The round cowl on a robot's turret is open below. We close the gap to the fixed hood with a skirt, made in pieces, and this is the piece at the front right.

Heights are from the cowl's lower edge, radii from the turret's axis, angles to the right from straight ahead. The cowl's wall is 2 mm thick with an inner radius of 381 mm. Your piece meets the next one at 76°. In front it ends at the arm's slot, 122 mm to the right of the middle line. As the turret turns, the hood passes beneath at −71 mm where the radius is 336, rising to −28 mm at 381. The hood's opening has a radius of 315 mm.

An M8 screw with a 14 mm head, at 35°, radius 308 and height −44, is driven radially from outside. Rubble falls on the cowl. 150 a year.

The skirt has to tuck in toward the hood's opening without touching the hood, which rises outward. So I let it slope with the hood: from a lip at radius 336 and height −68 it climbs at 50° to a knee just under the cowl. There it turns upright and goes 7 mm up inside the cowl's wall. That lap locates it for welding.

A cone that runs into a cylinder through a 16 mm radius can't be folded from flat sheet, so it is pressed. DC01 in 2 mm draws well and matches the cowl. The piece is less than 0.4 m long, which keeps the tool small enough to pay at 150 a year.

The rear edge is cut radially, with about 0.1 mm left for a butt weld that is ground flush. The front edge follows the arm's slot. One 18 mm hole in the slope lets the M8 screw's head and the key through.

The model, in CadQuery:

```python
"""Cowl skirt right.

The z axis is the turret's, and the cowl's lower edge is at z = 720.
x runs out through the piece's middle, 47 degrees to the right of straight ahead; angles count to the left.
"""

import math
import cadquery as cq

COVER_T = 2
COWL_R = 383
COWL_BOTTOM = 652
COWL_SEAM = 720
COWL_SLOT = 110
COWL_RIM = 12
SKIRT_LIP = 336
SKIRT_TOP = COWL_SEAM + 7
SKIRT_GAP = 0.24
SKIRT_FRONT = (47, 29)
COWL_SCREW_Z = 676
COWL_SCREW_ANGLE = 325
BRACKET_R = 304
KNEE_R = 16


def polar(r, angle, about=(0, 0)):
    return about[0] + r * math.cos(math.radians(angle)), about[1] + r * math.sin(math.radians(angle))


def heading(a, b):
    return math.degrees(math.atan2(b[1] - a[1], b[0] - a[0]))


middle = -SKIRT_FRONT[0]
half = SKIRT_FRONT[1]

# The tuck under the cowl: a sloping lip, a rounded knee and an upright rim
lip, knee = (SKIRT_LIP, COWL_BOTTOM), (COWL_R - COVER_T, 706)
way = heading(lip, knee)
center = (knee[0] - KNEE_R, knee[1] + KNEE_R * math.tan(math.radians(45 - way / 2)))
inner_r = KNEE_R - COVER_T

skirt = (
    cq.Workplane("XZ")
    .moveTo(*lip)
    .lineTo(*polar(KNEE_R, way - 90, center))
    .threePointArc(polar(KNEE_R, (way - 90) / 2, center), polar(KNEE_R, 0, center))
    .lineTo(knee[0], SKIRT_TOP)
    .lineTo(knee[0] - COVER_T, SKIRT_TOP)
    .lineTo(*polar(inner_r, 0, center))
    .threePointArc(polar(inner_r, (way - 90) / 2, center), polar(inner_r, way - 90, center))
    .lineTo(SKIRT_LIP, COWL_BOTTOM + COVER_T / math.cos(math.radians(way)))
    .close()
    .revolve(360, (0, 0), (0, 1))
    .rotate((0, 0, 0), (0, 0, 1), 180)
)

# The piece's share of the ring, less half the gap at its side
sector = (
    cq.Workplane("XY", origin=(SKIRT_GAP / 2 / math.sin(math.radians(half)), 0, 600))
    .polyline([(0, 0), polar(800, -half), polar(800, half)])
    .close()
    .extrude(200)
)

# The cowl's slot with its rim
slot = (
    cq.Workplane("XY", origin=(0, 0, 600))
    .box(420, 2 * (COWL_SLOT + COWL_RIM), 200, centered=(False, True, False))
    .rotate((0, 0, 0), (0, 0, 1), -middle)
)

# Passage for the cowl screw
screw_angle = COWL_SCREW_ANGLE - middle
screw_plane = cq.Plane(
    origin=(*polar(BRACKET_R + 4, screw_angle), COWL_SCREW_Z),
    xDir=(0, 0, 1),
    normal=(*polar(1, screw_angle), 0),
)
screw_hole = cq.Workplane(screw_plane).circle(18 / 2).extrude(80)

result = skirt.intersect(sector).cut(slot).cut(screw_hole)
```
